Through the middle of a robot's forearm this shaft carries the drive for the last wrist axis, inside another shaft with a 20.6 mm bore. From its rear end, a gear with a 15 mm bore and a 5 × 3 × 20 key sits from 0 to 30 mm. Needle bearings of 15 mm bore stand at 154 to 170 and 848 to 864 mm, with a seal lip just ahead of the second. At the front a gear's splined bore (23 teeth, module 0.6, 20°, from 13.0 to 15.2 mm across) runs from 1,062 to 1,100 mm; the wrist slides on there and must be free to float lengthwise. The shaft carries up to 30 N m both ways at 2,970 rpm. 2,000 are needed a year.

Speed decides the size as much as torque. Between the needle bearings' middles lie 694 mm, and a solid 15 mm steel shaft over that span whirls at about 3,800 rpm, clear of 2,970.

I saw it from 15.875 mm bar of 42CrMo4, 1,098 mm long, and grind it to 15 mm from 140 to 1,048 mm. Where the needles run it is induction hardened. The rear 30 mm is ground 0.025 mm oversize to press into its gear, with a key seat.

The front has 42 mm of hobbed spline with a small play, so that it floats, and a tapered nose that finds the bore. Behind the teeth a rounded neck lets the hob run out. It is the weakest section: 12.2 mm thick, 84 MPa at 30 N m. The shaft twists about 4.6° at that torque.

The part in CadQuery (millimetres):

```python
"""J6 drive shaft."""

import math
import cadquery as cq

PRESS = 0.025


def polar(radius, angle, about=(0, 0)):
    return about[0] + radius * math.cos(math.radians(angle)), about[1] + radius * math.sin(math.radians(angle))


KEY_WIDTH, KEY_HEIGHT, KEY_LENGTH, KEY_SUNK = 5, 3, 20, 1.9
NEEDLE_BEARING = (15, 21, 16)
SPLINE_MODULE, SPLINE_TEETH, SPLINE_PLAY = 0.6, 23, 0.06
SPLINE_LENGTH, SPLINE_NOSE, HOB_RUN_OUT, RELIEF_R = 42, 3, 8, 4
SPLINE_TIP = 1.1  # over the pitch diameter
TIP_D = SPLINE_MODULE * SPLINE_TEETH + SPLINE_TIP
RELIEF_D = SPLINE_MODULE * SPLINE_TEETH - 1.6
SHAFT_SEAT = 30
SHAFT_D, SEAT_D, SHAFT_REAR, SHAFT_FRONT = 15.875, 15, -162, -1260
SHAFT_LENGTH = SHAFT_REAR - SHAFT_FRONT
NEEDLE_START = 140


def gap_angle(module, teeth, backlash, r):
    """Half the angle of an involute tooth gap at a radius; 20 degrees."""
    pitch, angle = module * teeth / 2, math.radians(20)
    roll = math.acos(min(pitch * math.cos(angle) / r, 1))
    return math.degrees((math.pi * module / 2 + backlash) / (2 * pitch) + math.tan(roll) - roll - math.tan(angle) + angle)


def flank(module, teeth, backlash, count=5):
    """One side of the tooth gap that lies on +x, from the root to past the tip."""
    pitch = module * teeth / 2
    base, root, tip = pitch * math.cos(math.radians(20)), pitch - 1.25 * module, pitch + 1.15 * module
    first = max(base, root)

    def point(r):
        return polar(r, gap_angle(module, teeth, backlash, r))

    return [point(root)] * (root < base), [point(first + (tip - first) * (k / (count - 1)) ** 1.5) for k in range(count)]


def tooth_gap(module, teeth, backlash, start, end):
    foot, curve = flank(module, teeth, backlash)
    other = [(u, -v) for u, v in curve]
    root = [*((u, -v) for u, v in foot), *reversed(foot)]
    return (
        cq.Workplane("XY", origin=(0, 0, start))
        .moveTo(*curve[0])
        .spline(curve[1:], includeCurrent=True)
        .lineTo(curve[-1][0] + module, 0)
        .lineTo(*other[-1])
        .spline(other[-2::-1], includeCurrent=True)
        .polyline(root, includeCurrent=True)
        .close()
        .extrude(end - start)
    )


teeth_start = SHAFT_LENGTH - SPLINE_LENGTH

piece = (
    cq.Workplane("XZ")
    .polyline([
        (0, 0),
        ((SEAT_D + PRESS) / 2, 0),
        ((SEAT_D + PRESS) / 2, SHAFT_SEAT),
        (SHAFT_D / 2, SHAFT_SEAT),
        (SHAFT_D / 2, NEEDLE_START),
        (NEEDLE_BEARING[0] / 2, NEEDLE_START),
        (NEEDLE_BEARING[0] / 2, teeth_start),
        (TIP_D / 2, teeth_start),
        (TIP_D / 2, SHAFT_LENGTH - SPLINE_NOSE),
        (RELIEF_D / 2, SHAFT_LENGTH),
        (0, SHAFT_LENGTH),
    ])
    .close()
    .revolve(360, (0, 0, 0), (0, 1, 0))
)

key_floor = cq.Plane(origin=(SEAT_D / 2 - KEY_SUNK, 0, SHAFT_SEAT / 2), xDir=(0, 0, 1), normal=(1, 0, 0))
key_seat = cq.Workplane(key_floor).slot2D(KEY_LENGTH, KEY_WIDTH - PRESS).extrude(KEY_HEIGHT)

relief = (
    cq.Workplane("XZ")
    .moveTo(RELIEF_D / 2 + RELIEF_R, teeth_start - HOB_RUN_OUT / 2)
    .slot2D(HOB_RUN_OUT + 2 * RELIEF_R, 2 * RELIEF_R, 90)
    .revolve(360, (0, 0, 0), (0, 1, 0))
)

# one tooth stands on +x
gap = tooth_gap(SPLINE_MODULE, SPLINE_TEETH, SPLINE_PLAY, teeth_start, SHAFT_LENGTH).val()
gaps = (
    cq.Workplane("XY")
    .polarArray(0, 180 / SPLINE_TEETH, 360, SPLINE_TEETH)
    .eachpoint(lambda loc: gap.moved(loc))
)

result = piece.cut(key_seat).cut(relief).cut(gaps)
```
